Please close the top of a quadcopter's motor pod. Below you is the pod's carrier; above you the propeller sweeps, nowhere lower than z = 36.9.

Datum: rotor axis at the floor, with x pointing away from the body. The carrier's rim is at z = 22.5: 11 mm wide round the motor, then 10.6 wide back to the arm's end at x = -30.9, where the arm's rounded top stands 4.8 mm above the rim. A screw boss for a 1.4 x 6 screw has its top at x = -26.3, z = 24.9. In the arm's end, back from x = -29.3, the carrier's beam is 5 mm wide and reaches up to z = 26.1. At x = -6.95 a rib 1.1 mm thick runs up each flank to the rim, 11.8 mm across the pair. The carrier's bearing tower, 8.6 mm across, stands on the rotor axis up to z = 32.3. The 8.5 mm motor stands at x = -9.9 with its top at z = 32.5, and must not climb out: 4.8 g at 20 times its weight pushes with 1 N. Two 0.7 mm leads leave its top and turn down at about x = -18. It sheds 0.9 W in long flight, 2 W at peak. A guard collar's lug, at x = -4.4 to -5.4, ends at z = 22.45 and must be kept down. 400,000 a year.

Heat and retention decide this piece. It is an ABS moulding, a hood with 1.05 mm walls that runs on into a low cover shaped like the arm.

The hood reaches from x = -4.45 to -22.5, long enough for the leads to turn down behind the motor. Its top is at z = 34.9, 2 mm under the blades. Two small pads hang from the roof to 0.05 mm above the can, so the motor cannot work its way out. The front wall's lower edge stands over the guard's lug and holds the collar on its seat.

Four vents, 1.3 mm wide, cross the roof, and three windows of 2.2 x 1.4 mm open each flank, so in flight the propeller's wash blows in at the roof, past the can and out at the flanks. When the propeller stands still, warm air rises out the other way. The pads sit on the bars between vents.

One screw at x = -26.3 holds it, with the head sunk in a well. The vents form in the mould's opening direction; the side windows need one slide on each flank.

The part in CadQuery (millimetres):

```python
"""Motor cap."""

import math
import cadquery as cq

ROTOR_SPACING = 130
ROTOR_XY = ROTOR_SPACING / 2
ROTOR_RADIUS = ROTOR_XY * math.sqrt(2)
DRAFT = 1
BOSS_DRAFT = 0.6
WALL = 1.1
CLEAR_D = 1.6
HEAD_ROOM_D = 3.3
WELL_D = 5.4
SEAM = 22.5  # the carrier's rim, on which the cap stands
ARM_END, ARM_HALF, ARM_HIGH, ARM_FULL = 61, 5.3, 4.8, 2.3
MOTOR_LENGTH = 20
MOTOR_Z = 12.5
SLEEVE_R = 5.5
FLANK_RIB_X, FLANK_RIB_HALF = -6.95, 5.9  # it runs up both flanks of carrier and cap
POD_END = ARM_END - ROTOR_RADIUS
CAP_TOP, CAP_REAR, CAP_FRONT, CAP_EDGE_R, CAP_WALL = 34.9, -22.5, -4.45, 2.5, 1.05
CAP_VENTS, CAP_VENT_X, CAP_VENT_PITCH, CAP_VENT_WIDTH, CAP_VENT_Z = 4, -8.3, -2.8, 1.3, 32.3
CAP_WINDOWS, CAP_WINDOW_SIZE = [(-10, 28), (-13.3, 28), (-18.4, 28)], (2.2, 1.4)
CAP_SCREW_X, CAP_SEAT_Z, CAP_RIM_TOP = -26.3, 26, 27.7


def pin(x, y, z0, z1, d, draft=BOSS_DRAFT):
    """A round post that is d across at z0 and narrows toward z1 (widens with a negative draft)."""
    high = abs(z1 - z0)
    end_r = d / 2 - high * math.tan(math.radians(draft))
    return cq.Solid.makeCone(d / 2, end_r, high, cq.Vector(x, y, z0), cq.Vector(0, 0, z1 - z0))


def pod_arm(x0, x1, wall=0):
    """Half of the arm's section, carried on along the pod."""
    half = ARM_HALF - wall
    base = SEAM - 0.5 - wall / 2
    rise = SEAM + ARM_HIGH - wall - base
    lean = rise * math.tan(math.radians(2 * DRAFT))
    points = []
    for k in range(13):
        out, up = math.cos(k * math.pi / 12), abs(math.sin(k * math.pi / 12))
        size = (abs(out) ** ARM_FULL + up ** ARM_FULL) ** (-1 / ARM_FULL)
        points.append(((half - lean * up * size) * out * size, base + rise * up * size))
    step = math.pi / 12
    ways = [(-lean * step, rise * step), (-lean * step, -rise * step)]
    # a room reaches a little past the seam
    below = cq.Workplane("XY", origin=(x0, 0, SEAM - wall / 3)).rect(60, 20).extrude(-5)
    return (
        cq.Workplane("YZ", origin=(x0, 0, 0))
        .spline(points, tangents=ways, parameters=list(range(13)), scale=False)
        .close()
        .extrude(x1 - x0)
        .cut(below)
    )


def cap_hood(wall=0):
    """The hood over the motor, made smaller by wall; its slotted roof is a little thicker."""
    z0 = SEAM - wall / 3
    high = CAP_TOP - 1.15 * wall - z0
    sections = []
    for z, less, rake in ((z0, wall, 0), (z0 + high, wall + high * math.tan(math.radians(BOSS_DRAFT)), 1.2)):
        section = (
            cq.Sketch()
            .rect(CAP_FRONT - CAP_REAR - rake - 2 * less, 2 * (SLEEVE_R - less))
            .vertices()
            .fillet(SLEEVE_R - 1 - less)
        )
        sections.append(section.moved(cq.Location(cq.Vector((CAP_REAR + rake + CAP_FRONT) / 2, 0, z))))
    return (
        cq.Workplane("XY")
        .placeSketch(*sections)
        .loft(ruled=True)
        .faces(">Z")
        .edges()
        .fillet(CAP_EDGE_R - wall)
    )


room = (
    cap_hood(CAP_WALL)
    .union(pod_arm(POD_END - 1, CAP_REAR + 6, WALL))
    .cut(cq.Workplane(obj=pin(CAP_SCREW_X, 0, CAP_SEAT_Z - WALL, CAP_TOP, WELL_D - 0.2, -BOSS_DRAFT)))
)
# pads that keep the motor down
for k in (0.5, 1.5):
    pad = pin(CAP_VENT_X + k * CAP_VENT_PITCH, 0, MOTOR_Z + MOTOR_LENGTH + 0.05, CAP_TOP, 1.3, -BOSS_DRAFT)
    room = room.cut(cq.Workplane(obj=pad))

flank_rib = (
    cq.Workplane("XY", origin=(FLANK_RIB_X, 0, SEAM))
    .rect(WALL + 0.1, 2 * FLANK_RIB_HALF)
    .extrude(CAP_VENT_Z - 1 - SEAM, taper=BOSS_DRAFT)
)
screw_hole = cq.Workplane("XY", origin=(CAP_SCREW_X, 0, SEAM)).circle(CLEAR_D / 2).extrude(CAP_SEAT_Z - SEAM)
vents = (
    cq.Workplane("XY", origin=(0, 0, CAP_VENT_Z))
    .pushPoints([(CAP_VENT_X + k * CAP_VENT_PITCH, 0) for k in range(CAP_VENTS)])
    .rect(CAP_VENT_WIDTH, 3 * SLEEVE_R)
    .extrude(5)
)
windows = (
    cq.Workplane("XZ")
    .pushPoints(CAP_WINDOWS)
    .box(*CAP_WINDOW_SIZE, 2 * (SLEEVE_R + 1))
    .edges("|Y")
    .fillet(0.4)
)

cap = (
    cap_hood()
    .union(pod_arm(POD_END + 0.1, CAP_REAR + 5))
    .union(flank_rib)
    .union(cq.Workplane(obj=pin(CAP_SCREW_X, 0, CAP_RIM_TOP, CAP_SEAT_Z - 0.5, WELL_D - 0.3, -5)))
    .cut(room)
    .cut(cq.Workplane(obj=pin(CAP_SCREW_X, 0, CAP_SEAT_Z, CAP_RIM_TOP, HEAD_ROOM_D, -BOSS_DRAFT)))
    .cut(screw_hole)
    .cut(vents)
    .cut(windows)
)

result = cap
```
